We need a jar lid that carries a syrup pump. The jar is 176 x 74 mm outside at the rim, with 22 mm corners and a 3 mm rim; jars stand at 90 mm centres. Heights are from that rim.

The pump hangs by a 34.8 mm flange that should rest 16 mm up. Its 25.4 mm barrel passes through the lid. Its cap screws onto a standard 38-400 thread (37.4 mm crest, 34.8 mm root, pitch 4.23 mm), is 44 mm across and reaches 9.3 mm below the flange. The spout's outlet is 144 mm from the pump's axis, and syrup must come out at least 80 mm beyond one end of the jar.

Palms push down with up to 200 N. The lid lifts off with one hand, and air must get in as syrup leaves. Leave a flat area for lettering. 30,000 a year, hand washed.

A lid that simply lies on the jar lifts off in one move, so there is no latch: only a skirt, 183 x 81 mm outside, with about 1 mm of play round the rim. It leaves 9 mm between neighbours. Polypropylene, injection moulded with a 2.5 mm roof and skirt, takes the washing.

The neck stands 45.5 mm off centre. That puts the outlet 98 mm past the lid's near end; from the middle it would be only 53 mm. The neck is 10.5 mm high, so the cap stops 1.2 mm above the lid, and its 31.2 mm bore passes the barrel easily. A 2.5 mm blend strengthens its foot. Two slides form the thread and leave fine seams on the top.

Under the roof, 24 ribs, 3 mm high, stand on the rim; air enters between them. A panel sunk 0.4 mm takes the lettering. A leaning push can tip the loose lid; 200 N on it needs testing.

The model, in FreeCAD:

```python
"""Lid. Heights run from the skirt's lower edge; the jar's rim comes at 12.5."""

import math
import FreeCAD as App
import Part
from FreeCAD import Vector

DRAFT = 1
FLANK = 30  # of the moulded threads
LID_L, LID_W, LID_H, LID_R, LID_EDGE, LID_DRAFT = 183, 81, 18, 24, 3, 1
LID_WALL = 2.5
SIDE_VENTS, END_VENTS, VENT_PITCH, VENT_L, VENT_T, VENT_H = 9, 3, 15, 7, 1.4, 3  # ribs that stand on the jar's rim and let air in
NECK_X, NECK_H, NECK_BORE, NECK_THREAD_Z, NECK_RIM_R, NECK_FOOT_R, NECK_BLEND = 45.5, 10.5, 31.2, 1.8, 0.4, 1, 2.5
NECK_D, NECK_THREAD_D, NECK_PITCH, NECK_TURNS = 34.8, 37.4, 4.23, 1.6  # 38-400 neck finish
PANEL_X, PANEL_L, PANEL_W, PANEL_R, PANEL_DEPTH = -51.5, 45, 56, 2, 0.4
SEAM_X, SEAM_L, SEAM_W, SEAM_H = 2, 60, 0.4, 0.1  # where the neck's slides meet the cavity and each other

ORIGIN, X_AXIS, Z_AXIS = Vector(0, 0, 0), Vector(1, 0, 0), Vector(0, 0, 1)


def slope(length, angle=DRAFT):
    return length * math.tan(math.radians(angle))


def rounded(length, width, radius, z=0):
    x, y = length / 2 - radius, width / 2 - radius
    arcs = [
        Part.makeCircle(radius, Vector(cx, cy, z), Z_AXIS, start, start + 90)
        for cx, cy, start in ((x, y, 0), (-x, y, 90), (-x, -y, 180), (x, -y, 270))
    ]
    edges = []
    for arc, following in zip(arcs, arcs[1:] + arcs[:1]):
        edges += [arc, Part.makeLine(arc.Vertexes[-1].Point, following.Vertexes[0].Point)]
    return Part.Wire(edges)


def drafted(length, width, radius, height, edge):
    """A rounded block that narrows upwards, with a fillet around its top."""
    inset = slope(height, LID_DRAFT)
    foot = rounded(length, width, radius)
    head = rounded(length - 2 * inset, width - 2 * inset, radius - inset, height)
    block = Part.makeLoft([foot, head], True, True)
    rim = [e for e in block.Edges if all(abs(v.Z - height) < 1e-4 for v in e.Vertexes)]
    return block.makeFillet(edge, rim)


def vent(x, y, length, width):
    """A rib that hangs from the lid's underside and narrows downwards."""
    inset = slope(VENT_H)
    rib = Part.makeWedge(
        -length / 2, 0, -width / 2, -width / 2 + inset, -length / 2 + inset,
        length / 2, VENT_H, width / 2, width / 2 - inset, length / 2 - inset,
    )
    return rib.rotated(ORIGIN, X_AXIS, -90).translated(Vector(x, y, under))


def rings(solid, *points):
    """The circular edges that pass through the given (radius, height) points."""
    return [
        e for e in solid.Edges
        if e.isClosed() and any(e.Vertexes[0].Point.isEqual(Vector(r, 0, z), 1e-4) for r, z in points)
    ]


def thread(wall_d, crest_d, pitch, z, turns):
    """A right-hand ridge that starts on +X at height z and runs out into the wall at both ends."""
    sunk = math.copysign(0.2, wall_d - crest_d)
    foot, land = wall_d / 2 + 2 * sunk, pitch / 8
    base = land + slope(abs(crest_d / 2 - foot), FLANK)

    def section(turn, crest):
        corners = [(foot, 0, -base), (crest + sunk / 4, 0, -land), (crest, 0, land), (foot, 0, base)]
        wire = Part.makePolygon([Vector(*p) for p in corners + corners[:1]])
        return wire.rotated(ORIGIN, Z_AXIS, 360 * turn).translated(Vector(0, 0, z + pitch * turn))

    helix = Part.makeHelix(pitch, pitch * turns, crest_d / 2).translated(Vector(0, 0, z))
    ridge = Part.Wire(helix).makePipeShell([section(0, crest_d / 2)], True, True)
    for end, run_out in ((0, -0.05), (turns, 0.05)):
        ridge = ridge.fuse(
            Part.makeLoft([section(end, crest_d / 2), section(end + run_out, foot - sunk)], True, False)
        )
    return ridge


under, top = LID_H - LID_WALL, LID_H + NECK_H

lid = drafted(LID_L, LID_W, LID_R, LID_H, LID_EDGE)
room = drafted(LID_L - 2 * LID_WALL, LID_W - 2 * LID_WALL, LID_R - LID_WALL, under, LID_EDGE - LID_WALL)

vents = []
for side in (-1, 1):
    for i in range(SIDE_VENTS):
        x = (i - (SIDE_VENTS - 1) / 2) * VENT_PITCH
        vents.append(vent(x, side * (LID_W - LID_WALL - VENT_L) / 2, VENT_T, VENT_L))
    for i in range(END_VENTS):
        y = (i - (END_VENTS - 1) / 2) * VENT_PITCH
        vents.append(vent(side * (LID_L - LID_WALL - VENT_L) / 2, y, VENT_L, VENT_T))

panel = Part.Face(rounded(PANEL_L, PANEL_W, PANEL_R)).extrude(Vector(0, 0, -PANEL_DEPTH))
panel = panel.translated(Vector(PANEL_X, 0, LID_H))

seam = Part.makeBox(SEAM_W, SEAM_L, SEAM_H, Vector(SEAM_X - SEAM_W / 2, -SEAM_L / 2, LID_H)).fuse(
    Part.makeBox(NECK_X - SEAM_X, SEAM_W, SEAM_H, Vector(SEAM_X, -SEAM_W / 2, LID_H))
)
opening = Part.makeCylinder(NECK_D / 2, top, Vector(NECK_X, 0, 0))

foot_r, flange_r = NECK_BORE / 2 + slope(top - under), NECK_D / 2 + NECK_BLEND + 1
section = [(flange_r, under), (flange_r, LID_H), (NECK_D / 2, LID_H), (NECK_D / 2, top),
           (NECK_BORE / 2, top), (foot_r, under), (flange_r, under)]
neck = Part.Face(Part.makePolygon([Vector(r, 0, z) for r, z in section])).revolve(ORIGIN, Z_AXIS, 360)
neck = neck.makeFillet(NECK_BLEND, rings(neck, (NECK_D / 2, LID_H)))
neck = neck.makeFillet(NECK_RIM_R, rings(neck, (NECK_D / 2, top), (NECK_BORE / 2, top)))
neck = neck.makeFillet(NECK_FOOT_R, rings(neck, (foot_r, under)))
neck = neck.fuse(
    thread(NECK_D, NECK_THREAD_D, NECK_PITCH, LID_H + NECK_THREAD_Z, NECK_TURNS)
    .rotated(ORIGIN, Z_AXIS, 180)
)
neck = neck.translated(Vector(NECK_X, 0, 0))

result = lid.cut(room).multiFuse(vents).cut(panel).fuse(seam).cut(opening).fuse(neck).removeSplitter()
Part.show(result)
```
